The robot's body has two welded halves. I need the wall round one half's outer side and ends. Datum: the half's middle on its pivot axis, x along, y outward, z up.

- Inner wall, 922 × 170 × 4 aluminium sheet, at y 35–39. Bulkheads at x ±152 reach y 258.
- Hood and belly skirts stand inside with 1.5 play: ends ±459.5, side 256.5, corners cut at 45° from y 145.7. M5 screws at z ±75: on the ends at y 60, on the corners 10 from their middle toward the side.
- Outside: an 80 mm sleeve at x 0; spacers 80 × 100 at x ±192, each passing 1.05 kN and 0.82 kN m.
- Cables: 30 holes at (±195, 28); M20 glands on the corners, 45 toward the ends, z 46.
- End covers: M5 at y 107, z 0.

Wet. 40 a year; the shop folds up to 4 mm at this width.

I make the wall from one strip, so there are no seams at the corners. It is 4 mm 5052, the most the shop folds at this width, and it welds well to the inner wall. The strip is 170 high like that wall. Four 45° bends with a 6 mm inner radius bring it round to y = 35, where its ends close over the wall's.

The spacers' loads need a doubled edge. The bulkheads meet the band at x ±152, right behind one side of each spacer, but the other side, at x ±232, stands on bare sheet, which is too soft to take its share. So the 0.82 kN m falls on one edge, 100 high. With 4 mm that would be 820,000 / (4 × 100² / 6) = 123 MPa, and 5052 beside a weld yields at about 80. A rib behind the other side would have to reach the inner wall, through the cables and whatever is fixed to that wall. So I double the edge that is backed: a 4 mm rib, 100 high and 20 deep, lies flat on each bulkhead, on the side toward the band's end. It is welded to band and bulkhead once the band is on. With 8 mm the stress is about 62 MPa, and 70 MPa in the two 5 mm fillets that join the pair to the band, with 7 mm of throat together. Past the ribs the bulkhead is 170 high or more, and its 4 mm are enough: 43 MPa.

The spacer's own side over the bulkhead takes the same load. I ask the spacer's designer to make that side 8 mm thick instead of 4, thickened inward to x ±160, with its end bevelled so that it is welded through from outside.

Everything else is cut flat before folding: an 80.4 hole for the sleeve, the cable holes, and eight slots, 9 by 6, for the shells' screws. The slots lie along the band and take up what folding puts out of place. The gland holes are tapped. Behind each end cover there is only the hole for a pressed-in M5 nut, so the body stays closed there.

The model, in build123d:

```python
"""Band."""

import math
from functools import cache
from build123d import *

UP = (0, 0, 1)
BACK = (0, 1, 0)
UNDER = (Align.CENTER, Align.CENTER, Align.MAX)


def tan(degrees):
    return math.tan(math.radians(degrees))


def grid(xs, ys):
    return [(x, y) for x in xs for y in ys]


def both(*values):
    return [sign * v for v in values for sign in (1, -1)]


FITTING_SIZE = 20
HALF_L = 930
HALF_IN = 35
HALF_OUT = 262
HALF_CORNER = 114
BAND_H = 170
FRAME_T = 4
SLEEVE_D = 80
HARNESS_X = 195
HARNESS_Z = 28
HARNESS_HOLE = 30
SHELL_SLOT = (9, 6)
SHELL_SCREW_Z = 75
END_SCREW_Y = 60
HOOP_Z = 46
END_COVER_Y = 107
BULKHEAD_X = 152
SPACER_H = 100
RIB_DEPTH = 20


def outline(plane, *points):
    """A flat outline; a third number rounds that corner."""
    if sum(a[0] * b[1] - b[0] * a[1] for a, b in zip(points, points[1:] + points[:1])) < 0:
        points = points[::-1]
    with BuildSketch(plane) as sketch:
        Polygon(*[p[:2] for p in points], align=None)
        for x, y, radius in (p for p in points if len(p) > 2):
            fillet(sketch.vertices().sort_by_distance((x, y, 0))[0], radius)
    return sketch.sketch


def level(z):
    return Plane.XY.offset(z)


def at_y(spots, y):
    return [(x, y, z) for x, z in spots]


def seats(points, out=UP):
    """A place at each point, with its z along out."""
    return [Plane(point, z_dir=out).location for point in points]


def drill(points, out, d, depth):
    with Locations(*seats(points, out)):
        Cylinder(d / 2, depth, align=UNDER, mode=Mode.SUBTRACT)


CLINCH = {4: (5.4, 7.9, 2), 5: (6.4, 8.7, 2), 6: (8.7, 11, 4)}  # hole, body, height


def half_plan(inset=0):
    """The corners of a half seen from above, from its inner face round the outside."""
    x, y, slide = HALF_L / 2 - inset, HALF_OUT - inset, inset * tan(22.5)
    side = [(x, HALF_IN + inset), (x, HALF_OUT - HALF_CORNER - slide), (HALF_L / 2 - HALF_CORNER - slide, y)]
    return side + [(-a, b) for a, b in side[::-1]]


def corner_spot(end, along, z, inset=0):
    """A place on a slanted corner of the band, that far from its middle toward the end face, with z pointing out."""
    middle = Vector(end * (HALF_L - HALF_CORNER) / 2, HALF_OUT - HALF_CORNER / 2, z)
    out = Vector(end, 1, 0).normalized()
    return Plane(middle + Vector(end, -1, 0).normalized() * along - out * inset, z_dir=out).location


def shell_screws(up):
    """Where the screws of the hood (1) or belly (-1) sit on the band."""
    return [place for end in (1, -1) for place in (*seats([(end * HALF_L / 2, END_SCREW_Y, up * SHELL_SCREW_Z)], (end, 0, 0)), corner_spot(end, -10, up * SHELL_SCREW_Z))]


HOOP_GLANDS = [corner_spot(end, 45, HOOP_Z) for end in (1, -1)]
END_COVERS = [Plane((end * HALF_L / 2, END_COVER_Y, 0), x_dir=(0, end, 0), z_dir=(end, 0, 0)).location for end in (1, -1)]
HARNESS_SPOTS = grid(both(HARNESS_X), [HARNESS_Z])


def pierce(places, d, depth):
    with Locations(*places):
        Cylinder(d / 2, depth, align=UNDER, mode=Mode.SUBTRACT)


@cache
def make_band():
    out, inside = half_plan(), half_plan(FRAME_T)
    with BuildPart() as part:
        extrude(outline(level(-BAND_H / 2), out[0], *[(*p, 2.5 * FRAME_T) for p in out[1:5]], out[5], (inside[5][0], HALF_IN), *[(*p, 1.5 * FRAME_T) for p in inside[4:0:-1]], (inside[0][0], HALF_IN)), BAND_H)
        drill([(0, HALF_OUT, 0)], BACK, SLEEVE_D + 0.4, FRAME_T)
        with Locations(*[(x, HALF_OUT - FRAME_T - RIB_DEPTH / 2, 0) for x in both(BULKHEAD_X + 1.5 * FRAME_T)]):
            Box(FRAME_T, RIB_DEPTH, SPACER_H)  # ribs that lie on the bulkheads and double their edges behind the spacers
        drill(at_y(HARNESS_SPOTS, HALF_OUT), BACK, HARNESS_HOLE, FRAME_T)
        for screw in shell_screws(1) + shell_screws(-1):  # slots along the band
            with BuildSketch(Plane(screw.position, x_dir=screw.z_axis.direction.cross(Vector(UP)), z_dir=screw.z_axis.direction)):
                SlotOverall(*SHELL_SLOT)
            extrude(amount=-FRAME_T, mode=Mode.SUBTRACT)
        pierce(HOOP_GLANDS, FITTING_SIZE, FRAME_T)
        pierce(END_COVERS, CLINCH[5][0], FRAME_T)
    return part.part


result = make_band()
```
